Under each motor of a crop drone a spray rod hangs from a bracket and folds up by 90° toward the aircraft; the datum is its pivot, with x outward and z up. The bracket is screwed to a flat pad at z = 41 with M3 threads at x = −15 and 27, y = ±9.5; it carries the rod's head, 26 mm wide with a radius of 13.5 mm, on an M5 bolt at the datum, and a catch, 25.6 mm wide, on another at x = −28, z = 24, whose 6 mm spring pushes up above the pivot and is 15 mm long when fitted. When the rod is down, a heel on its head, between z = −8 and −20, must stop at x = 14; a 20 N knock 470 mm below the pivot has to be borne in spray and sun, and 1,200 are needed a year.

The head and the catch both need a bearing on each side, and the rod needs a stop on one side only. That makes a channel: a base, two cheeks and a back wall, open toward the aircraft so the rod can swing up.

The knock gives 20 × 0.47 = 9.4 N·m. The wall's face leans outward toward its foot, so the heel bears first on its upper edge, only 8 mm below the pivot. There that becomes up to about 1,175 N, so the wall ties both cheeks together. It is 3 mm thick at its foot and thicker above. At the heel's upper edge it has 3.3 mm: with the load spread over the heel's width, a strip 23 mm high between cheeks 26.7 mm apart bends to 1,175 × 26.7 / 12 / (23 × 3.3² / 6) ≈ 63 MPa, against some 100 MPa for moist PA6-GF30.

I mould it in PA6-GF30. The cheeks stand 25.8 mm apart at the base and open by 0.6° a side, which leaves the head about 0.6 mm of play at the pivot. They are 3.8 mm thick there. A slide in each side forms the bolt holes.

The base is 4 mm thick, with four holes for the M3 screws. A 6.8 mm hole through it locates the spring, which bears on the motor's pad.

CAD program (build123d, mm):

```python
"""Rod bracket. A channel under the motor. The heel on the rod's head stops on its back wall."""

import math
from build123d import *

MOUNT_PAD = -34
ROD_Z = -75
ROD_HEAD_W = 26
PAWL_X = -28
PAWL_Z = 24
BRACKET_SCREWS = [(x, y) for x in (-15, 27) for y in (-9.5, 9.5)]
SLIGHT = 0.6
Y = Vector(0, 1, 0)
Z = Vector(0, 0, 1)
BOTH = (1, -1)


def tan(angle):
    return math.tan(math.radians(angle))


def outline(*points):
    """A flat face through points (x, y) or (x, y, corner radius)."""
    if sum(a[0] * b[1] - b[0] * a[1] for a, b in zip(points, points[1:] + points[:1])) < 0:
        points = points[::-1]
    face = Face(Wire.make_polygon([p[:2] for p in points]))
    for x, y, radius in (p for p in points if len(p) == 3):
        face = face.fillet_2d(radius, [face.vertices().sort_by_distance((x, y, 0))[0]])
    return face


def mirrored(*half):
    """The right half of an outline, completed about x = 0."""
    return (*half, *((-p[0], *p[1:]) for p in half[::-1]))


def turned(*profile, at=Location(), mode=Mode.ADD):
    """Revolves a profile of (radius, z) about the z axis of a place."""
    add(at * Solid.revolve(Plane.XZ * outline(*profile), 360, Axis.Z), mode=mode)


def rod(at, along, d, length, mode=Mode.ADD):
    add(Solid.make_cylinder(d / 2, length, Plane(origin=at, z_dir=along)), mode=mode)


def drilled(at, along, d, depth):
    rod(at, along, d, depth, Mode.SUBTRACT)


BRACKET_TOP, CHEEK_IN, CHEEK_OUT, HEEL = MOUNT_PAD - ROD_Z, ROD_HEAD_W / 2 - 0.1, 17.5, 14


def cheek(z):
    """The outer face of the bracket's cheek at a height."""
    return CHEEK_OUT - (BRACKET_TOP - z) * tan(SLIGHT)


def cheek_holes(side):
    return [((x, side * CHEEK_OUT, z), Y * -side, 5.1, 6) for x, z in ((0, 0), (PAWL_X, PAWL_Z))]


floor, foot = BRACKET_TOP - 4, -18
lean = (floor - foot) * tan(SLIGHT)
with BuildPart() as part:
    side = outline((-36, BRACKET_TOP), (-35, 18, 4), (-14, 6, 6), (-12, foot, 9), (HEEL + 3, foot, 1), (HEEL + 4, floor, 2), (33.8, floor), (34, BRACKET_TOP))
    extrude(Plane.XZ * side, 20, both=True)
    extrude(Plane.YZ * outline(*mirrored((cheek(foot), foot), (CHEEK_OUT, BRACKET_TOP))), 50, both=True, mode=Mode.INTERSECT)
    loft([Pos(0, 0, z) * outline((-50, -CHEEK_IN - k * lean), (HEEL - lean + k * lean, -CHEEK_IN - k * lean), (HEEL - lean + k * lean, CHEEK_IN + k * lean), (-50, CHEEK_IN + k * lean))
          for k, z in enumerate((floor, foot))], ruled=True, mode=Mode.SUBTRACT)
    for x, y in BRACKET_SCREWS:
        drilled((x, y, floor), Z, 3.4, 4)
    turned((0, floor), (3.4, floor), (3.3, BRACKET_TOP), (0, BRACKET_TOP), mode=Mode.SUBTRACT)  # the spring's seat
    for k in BOTH:
        for hole in cheek_holes(k):
            drilled(*hole)

result = part.part
```
